This is the fixed housing of a robot's powered shoulder. Origin: shoulder centre; x outward, y forward, z up.

- The stand grips it from x -154 to -125.5, in a 60 mm bore with flats at y ±28.
- The shaft on x runs in a 15 x 24 x 5 bearing, outer face at x -114 (250 N at stall), and in one held by a 90 mm disc, x -60 to -51.5, with four radial screws.
- Servo, 40.5 x 20 x 37 mm: shaft at y 21.8, z 10, top face at x -75.5. Its pinion meshes with a wheel on the shaft, 1,150 N at the teeth at stall. Its screw eyes are oversized to set the mesh.
- A ring sensor, 28 mm, sits on the shaft with its face at x -122. A 30 mm fan cools the servo.
- Cables come up from the stand into the neck, through an opening at x -149 to -132, y ±14. A 5 mm one runs on to a 40 x 32 mm board that the disc carries inside the housing, at y -21. A 4.5 mm one and three servo leads from the board go out through the hollow shaft. The left shoulder takes the same piece upside down, so there the cables enter at its other side.

The moving fork starts at x -44.5. A fixed surface lies 57 mm below the axis. Swing torque peaks at 18.6 N m. 40 a year.

Everything hangs on one axis, so I want both bearing places and the servo's seat in a single piece. At 40 a year that is a PETG print, with the bearing seat bored afterwards.

The body is a cone with 3 mm walls, 100 mm across at the mouth, where the disc drops into a recess. It narrows to a neck of 60 mm with two flats 56 mm apart, which carry the swing torque into the stand. A 66 mm collar behind the grip stops the housing from being drawn outward. An 8 mm floor holds the inner bearing on one side and the sensor on the other.

The teeth push the servo away with 1,150 × tan 20° = 420 N at stall. Its shaft lies 10 mm above the wheel's, so in one sense of turning the 1,150 N press it outward too: 420 × 21.8 / 24 + 1,150 × 10 / 24 = 860 N toward its outer flank. With oversized eyes its screws could let it slip. Two buttresses therefore stand 0.1 mm behind its outer flank, one at each end. The fan sits in a square frame on the back.

The part in CadQuery (millimetres):

```python
"""Shoulder housing."""

import math
import cadquery as cq

BOTH = (-1, 1)
FAR = 400
SMALL, USUAL = (2.5, 4.8, 1.7), (3.3, 6.2, 2.3)  # for thread-forming screws 2.2 and 2.9
GAP, TIGHT = 0.25, 0.06  # round a bought part in its printed pocket; the interference of a machined bearing seat in a print


class BIG:  # standard size, 25T spline
    length, width, height, offset = 40.5, 20, 37, 10
    lug_top, lug_under, span, pitch = -7.5, -10, 54, 48
    pair, hole = (-5, 5), USUAL


SERVO_BOSS = 2
BACKING = 0.1  # from a shoulder servo's flank to the wall that keeps its pinion in mesh
B6802 = (15, 24, 5)
WHEEL_MODULE = 1
WHEEL_TEETH = 36
WHEEL_PINION = 12
WHEEL_CENTRES = WHEEL_MODULE * (WHEEL_TEETH + WHEEL_PINION) / 2
SHOULDER_X = 185
RING_X = (31, 59.5)
NECK_D, NECK_FLATS = 60, 56  # the shoulder housing's neck
HOUSING_X, HOUSING_NECK_END, HOUSING_FLOOR = (-125, -45), -157, (-122, -114)
CAP_D, CAP_X, CAP_SCREW_X, CAP_SCREW_SEAT = 90, (-60, -51.5), -56, 47.5
SWING_SERVO_X = -75.5
SWING_SENSOR_EARS = 18.5
SWING_BUTTRESS = (14, 28)  # one at each end of the servo's outer flank
FAN_AT, FAN_LEAN = (-83, -41, 0), 10
BIG_FAN = (30, 7, 12)
HOUSING_ROWS = ((-125, -34, 34, -32, 32, 2.1), (-119, -40, 40, -35, 35, 2.2), (-105, -44, 44, -39, 39, 2.25), (-85, -48, 48, -45, 45, 2.15),
                (-65, -50, 50, -49, 49, 2), (-45, -50, 50, -50, 50, 2))


def about(half):
    return -half, half


def rods(d, points, start, end, plane):
    """Cylinders square to a plane, from start to end along its normal."""
    return cq.Workplane(plane).workplane(offset=start).pushPoints(points).circle(d / 2).extrude(end - start)


def block(xs, ys, zs, r=0, plane=cq.Plane.XY()):
    """A box between limits in a plane's frame, its edges along the normal rounded by r."""
    body = (
        cq.Workplane(plane)
        .workplane(offset=zs[0])
        .moveTo(sum(xs) / 2, sum(ys) / 2)
        .rect(xs[1] - xs[0], ys[1] - ys[0])
        .extrude(zs[1] - zs[0])
    )
    return body.edges(cq.selectors.ParallelDirSelector(plane.zDir)).fillet(r) if r else body


def spun(profile):
    """A profile of (x, radius) revolved about the X axis."""
    return cq.Workplane("XZ").polyline(profile).close().revolve(360, (0, 0, 0), (1, 0, 0))


def even(rows, count, sizes=4):
    """Rows at even steps, on curves that pass through the given rows and never overshoot them."""
    steps = [math.hypot(b[0] - a[0], max(abs(v - u) for u, v in zip(a[1:sizes + 1], b[1:sizes + 1]))) for a, b in zip(rows, rows[1:])]
    rates = [[(v - u) / h for u, v in zip(a, b)] for a, b, h in zip(rows, rows[1:], steps)]
    slopes = [rates[0], *([2 * p * q / (p + q) if p * q > 0 else 0 for p, q in zip(a, b)] for a, b in zip(rates, rates[1:])), rates[-1]]
    for i in range(count):
        s, k = i * sum(steps) / (count - 1), 0
        while k < len(steps) - 1 and s > steps[k]:
            s, k = s - steps[k], k + 1
        t, h = s / steps[k], steps[k]
        yield [(1 + 2 * t) * (1 - t) ** 2 * a + t * (1 - t) ** 2 * h * p + t * t * (3 - 2 * t) * b + t * t * (t - 1) * h * q
               for a, b, p, q in zip(rows[k], rows[k + 1], slopes[k], slopes[k + 1])]


def section(at, u0, u1, v0, v1, n):
    """A closed section u0 to u1 by v0 to v1; n is its fullness: 2 an ellipse, 6 nearly square."""
    points = []
    for k in range(24):
        angle = math.radians(135 + 15 * k)
        u, v = math.cos(angle), math.sin(angle)
        size = (abs(u) ** n + abs(v) ** n) ** (-1 / n)
        points.append(cq.Vector(at, (u0 + u1 + (u1 - u0) * u * size) / 2, (v0 + v1 + (v1 - v0) * v * size) / 2))
    return cq.Wire.assembleEdges([cq.Edge.makeSpline(points, periodic=True, parameters=list(range(25)))])


def skin(rows, wall=0, count=12):
    """A smooth solid through rows (at, u0, u1, v0, v1, n). With a wall: the room inside it."""
    sections = [section(at, u0 + wall, u1 - wall, v0 + wall, v1 - wall, n) for at, u0, u1, v0, v1, n in even(rows, count)]
    return cq.Workplane(obj=cq.Solid.makeLoft(sections))


back, mouth = HOUSING_X
servo_y = math.sqrt(WHEEL_CENTRES ** 2 - BIG.offset ** 2)  # flank on, so that its pinion meshes
lean = math.radians(FAN_LEAN)
ACROSS = cq.Plane.YZ()
SWING_SERVO = cq.Plane(origin=(SWING_SERVO_X, servo_y, BIG.offset), xDir=(0, 1, 0), normal=(1, 0, 0))
SHOULDER_FAN = cq.Plane(origin=FAN_AT, xDir=(0, 0, 1), normal=(-math.sin(lean), -math.cos(lean), 0))
FAN_SCREWS = [(x * BIG_FAN[2], y * BIG_FAN[2]) for x in BOTH for y in BOTH]

room = skin(HOUSING_ROWS, 3).intersect(block((HOUSING_FLOOR[1], CAP_X[0] - 4), about(60), about(60)))
for z in BOTH:
    room = room.cut(block((back, SWING_SERVO_X + BIG.lug_under), (servo_y - 9, 60), sorted((z * 20, z * 60))))
    room = room.cut(block((back, SWING_SERVO_X), (servo_y + BIG.width / 2 + BACKING, 60), sorted(z * edge for edge in SWING_BUTTRESS)))
room = room.cut(block(about(18), (-24, 18), (-4, 20), plane=SHOULDER_FAN))
room = room.cut(rods(5.5, FAN_SCREWS, BIG_FAN[1] - 13.5, BIG_FAN[1], SHOULDER_FAN))

# The shoulder housing's neck, round with two flats that take the swing's torque
neck = rods(NECK_D, [(0, 0)], HOUSING_NECK_END, back, ACROSS).intersect(
    block((HOUSING_NECK_END - 1, back + 1), about(NECK_FLATS / 2), about(NECK_D))
)

part = (
    skin(HOUSING_ROWS)
    .union(block(about(18), about(18), (-2, 8), 3, SHOULDER_FAN))
    .union(neck)
    .union(rods(NECK_D + 6, [(0, 0)], HOUSING_NECK_END, RING_X[0] - SHOULDER_X - GAP, ACROSS))
    .cut(room)
)

# The cap's seat and the bore of the neck
part = part.cut(spun([
    (CAP_X[0] - 5, 0), (CAP_X[0] - 5, CAP_D / 2 - 2), (CAP_X[0], CAP_D / 2 - 2), (CAP_X[0], CAP_D / 2 + 0.1),
    (mouth - 1, CAP_D / 2 + 0.1), (mouth, CAP_D / 2 + 1), (mouth, 0),
]))
part = part.cut(rods(50, [(0, 0)], HOUSING_NECK_END, HOUSING_FLOOR[0], ACROSS))

# A bearing seat with a lead-in, as deep as the bearing; behind it a lip that bears on the outer ring
r, inner = (B6802[1] - TIGHT) / 2, B6802[1] / 2 - 0.14 * (B6802[1] - B6802[0])
seat, lip = HOUSING_FLOOR[1], 4
part = part.cut(spun([
    (seat + 0.5, 0), (seat + 0.5, r + 0.4), (seat, r + 0.4), (seat - 0.4, r), (seat - B6802[2], r),
    (seat - B6802[2], inner), (seat - B6802[2] - lip, inner), (seat - B6802[2] - lip, 0),
]))

# the leads' way
part = part.cut(
    cq.Workplane("XY")
    .polyline([(back - 4, -15.5), (back - 4, -22), (HOUSING_FLOOR[1] + 4, -31), (HOUSING_FLOOR[1] + 4, -15.5)])
    .close()
    .extrude(11, both=True)
)
part = part.cut(block((-149, -133), about(13), about(40), 4))

# The pocket for the servo's case, the way in for its lugs, and pilot holes for its screws
flanks = (-BIG.width / 2 - GAP, BIG.width / 2 + BACKING)
case_ends = (-BIG.offset - BIG.length / 2 - GAP, -BIG.offset + BIG.length / 2 + GAP)
lug_ends = (-BIG.offset - BIG.span / 2 - GAP, -BIG.offset + BIG.span / 2 + GAP)
lug_screws = [(x, end * BIG.pitch / 2 - BIG.offset) for end in BOTH for x in BIG.pair]
part = (
    part
    .cut(block(flanks, case_ends, (-BIG.height - 0.5, SERVO_BOSS + 0.5), plane=SWING_SERVO))
    .cut(block(flanks, lug_ends, (BIG.lug_under, BIG.lug_under + 20), plane=SWING_SERVO))
    .cut(rods(BIG.hole[2], lug_screws, BIG.lug_top - 10.5, BIG.lug_top, SWING_SERVO))
)

# The fan's seat
part = (
    part
    .cut(block(about(BIG_FAN[0] / 2 + GAP), about(BIG_FAN[0] / 2 + GAP), (0, 20), 1, SHOULDER_FAN))
    .cut(rods(BIG_FAN[0] - 3, [(0, 0)], -8, 0, SHOULDER_FAN))
    .cut(rods(SMALL[2], FAN_SCREWS, BIG_FAN[1] - 14, BIG_FAN[1], SHOULDER_FAN))
    .cut(rods(3, [(0, BIG_FAN[0] / 2 - 1)], -8, 0, SHOULDER_FAN))
)

# Pilot holes for the swing sensor's screws
sensor_screws = [(0, y * SWING_SENSOR_EARS) for y in BOTH]
part = part.cut(rods(SMALL[2], sensor_screws, HOUSING_FLOOR[0] - 2, HOUSING_FLOOR[0] + 6, ACROSS))

# Counterbored holes for the cap's screws
clear, head, _ = USUAL
cap_screw = rods(clear, [(CAP_SCREW_X, 0)], CAP_SCREW_SEAT - 4, CAP_SCREW_SEAT, cq.Plane.XY()).union(
    rods(head, [(CAP_SCREW_X, 0)], CAP_SCREW_SEAT, CAP_SCREW_SEAT + FAR, cq.Plane.XY())
)
for k in range(4):
    part = part.cut(cap_screw.rotate((0, 0, 0), (1, 0, 0), 45 + 90 * k))

result = part
```
